This part closes the terminal room of a 400 V plug: it stops five pins from being pushed back, keeps them from turning and insulates them from each other.

- Datum: the carrier's floor, measured toward the cable.
- Pins: on a 36.5 mm circle, 72° apart. Hexagon barrels from 6 to 34 mm, flat outward; four are 13 mm across flats, the earth 14 mm. Each pushes back with 55 N.
- Terminal screws, already fitted: two per barrel, radially outward at 19 and 29 mm, heads 9.5 mm wide.
- Fixing: a 9 mm post on the axis, 15 mm high, for a 4.2 × 16 screw with an 8 mm head.
- Room: a 71.8 mm bore, narrowed to 68 mm over the first 6 mm; ribs at 37.1 mm behind.
- Cores up to 16 mm² enter from behind.
- It must not fit with the earth in a wrong place, and must be self-extinguishing. 30,000 a year.

A 2.5 mm plate carries five hexagon chambers, injection moulded in PA6 V0. All chambers open toward the carrier, so a plain open-and-shut mould makes them and the cover slides on over pins and screws.

Each chamber has 0.2 mm of play across the flats at its inner end, which lets the pin float but not turn. The earth's chamber is larger. Its 14 mm barrel jams in a phase chamber, which narrows from 13.9 to 13.2 mm, so only one position works.

A slot 10 mm wide runs outward from each chamber and gives the screw heads room; its cheeks, 2 mm thick at the plate and 1.3 mm at the rim, stand between neighbouring poles. The walls reach the carrier's floor and lengthen the path between poles.

The entries are 10 mm across, 11 mm for earth, and countersunk for the cores. The land left round them takes the pin's thrust. Five webs lead that thrust to the central well, where the screw holds the cover on the post.

The part in CadQuery (millimetres):

```python
"""Terminal cover. Lies on its back: five hexagon chambers, each with a walled slot for the screw heads and a web to the central well."""

from math import radians, sqrt, tan
import cadquery as cq

DRAFT = 0.6
SLOPE = tan(radians(DRAFT))
WALL = 3
PLAY = 0.3
POLES, PIN_CIRCLE_R = 5, 36.5 / 2
PIN_AT = 1.5
SHROUD_L = 67
BOSS_H = 6
POST_H = 15
PHASE_AF, EARTH_AF, BARREL_L = 13, 14, 28  # hexagon barrels; the larger earth lets the cover on one way only
PIN_PLAY = 0.2
POLE_SIZES = [EARTH_AF] + [PHASE_AF] * (POLES - 1)
COVER_R, COVER_T, COVER_WALL, CHEEK_R = 35.4, 2.5, 2, 33.2
SLOT_W, ENTRY_LAND, WELL_R = 10, 1.5, 4.3
COVER_SCREW_D = 4.2
FLOOR_BACK = SHROUD_L + WALL
BARREL_AT = FLOOR_BACK + BOSS_H
PIN_L = BARREL_AT + BARREL_L - PIN_AT
COVER_BACK = PIN_AT + PIN_L + PLAY + COVER_T


def section(*corners):
    """A face in the XZ plane through (r, z) corners; a third number rounds that corner."""
    face = cq.Sketch().face(cq.Wire.makePolygon([cq.Vector(*corner[:2]) for corner in corners], close=True))
    for r, z, *radius in corners:
        if radius:
            face = face.reset().vertices(cq.selectors.NearestToPointSelector((r, z, 0))).fillet(*radius)
    return cq.Workplane("XZ").placeSketch(face.reset())


def chamber(across_flats, slot_w, slot_l):
    """Outline of a hexagon with a flat toward +x, and a slot from its centre out through that flat."""
    flat, corner = across_flats / 2, across_flats / sqrt(3)
    slot_x = (corner - slot_w / 2) * sqrt(3)  # where the slot leaves the hexagon
    return [(-flat, corner / 2), (-flat, -corner / 2), (0, -corner), (slot_x, -slot_w / 2), (slot_l, -slot_w / 2),
            (slot_l, slot_w / 2), (slot_x, slot_w / 2), (0, corner)]


height, well_depth = COVER_BACK - FLOOR_BACK, COVER_BACK - FLOOR_BACK - POST_H
spread = (height - COVER_T) * SLOPE
cover = section((WELL_R + spread, 0, 1), (COVER_R - 0.1, 0, 0.5), (COVER_R, COVER_T), (WELL_R + spread + COVER_WALL, COVER_T, 0.5),
                (WELL_R + COVER_WALL, well_depth, 1), (COVER_SCREW_D / 2 + 0.2, well_depth),
                (COVER_SCREW_D / 2 + 0.2, well_depth - COVER_T), (WELL_R, well_depth - COVER_T)).revolve(360, (0, 0, 0), (0, 1, 0))
webs = (
    cq.Workplane("XY", origin=(0, 0, COVER_T))
    .polarArray(WELL_R + 1 + PIN_CIRCLE_R / 4, 0, 360, POLES)
    .rect(PIN_CIRCLE_R / 2, COVER_WALL)
    .extrude(well_depth - COVER_T - 1.5, taper=DRAFT)
)
cover = cover.union(webs)
for pole, across_flats in enumerate(POLE_SIZES):
    angle = pole * 360 / POLES
    floor = cq.Workplane("XY", origin=(PIN_CIRCLE_R, 0, COVER_T))
    walls = (
        floor.polyline(chamber(across_flats + PIN_PLAY + 2 * COVER_WALL, SLOT_W + 2 * COVER_WALL, CHEEK_R - PIN_CIRCLE_R))
        .close()
        .extrude(height - COVER_T, taper=DRAFT)
    )
    cavity = (
        cq.Workplane("XY", origin=(PIN_CIRCLE_R, 0, COVER_T))
        .polyline(chamber(across_flats + PIN_PLAY, SLOT_W, COVER_R))
        .close()
        .workplane(offset=height - COVER_T)
        .polyline(chamber(across_flats + PIN_PLAY + 2 * spread, SLOT_W + 2 * spread, COVER_R))
        .close()
        .loft(ruled=True)
    )
    cover = cover.union(walls.rotate((0, 0, 0), (0, 0, 1), angle)).cut(cavity.rotate((0, 0, 0), (0, 0, 1), angle))
    entry = cq.Vector(*(cq.Location((0, 0, 0), (0, 0, 1), angle) * cq.Location((PIN_CIRCLE_R, 0, 0))).toTuple()[0])
    cover = (
        cover.copyWorkplane(cq.Workplane(cq.Plane(origin=entry, xDir=(1, 0, 0), normal=(0, 0, -1))))
        .pushPoints([(0, 0)])
        .cskHole(across_flats - 2 * ENTRY_LAND, across_flats - 2 * ENTRY_LAND + 2, 90, COVER_T)
    )

result = cover
```
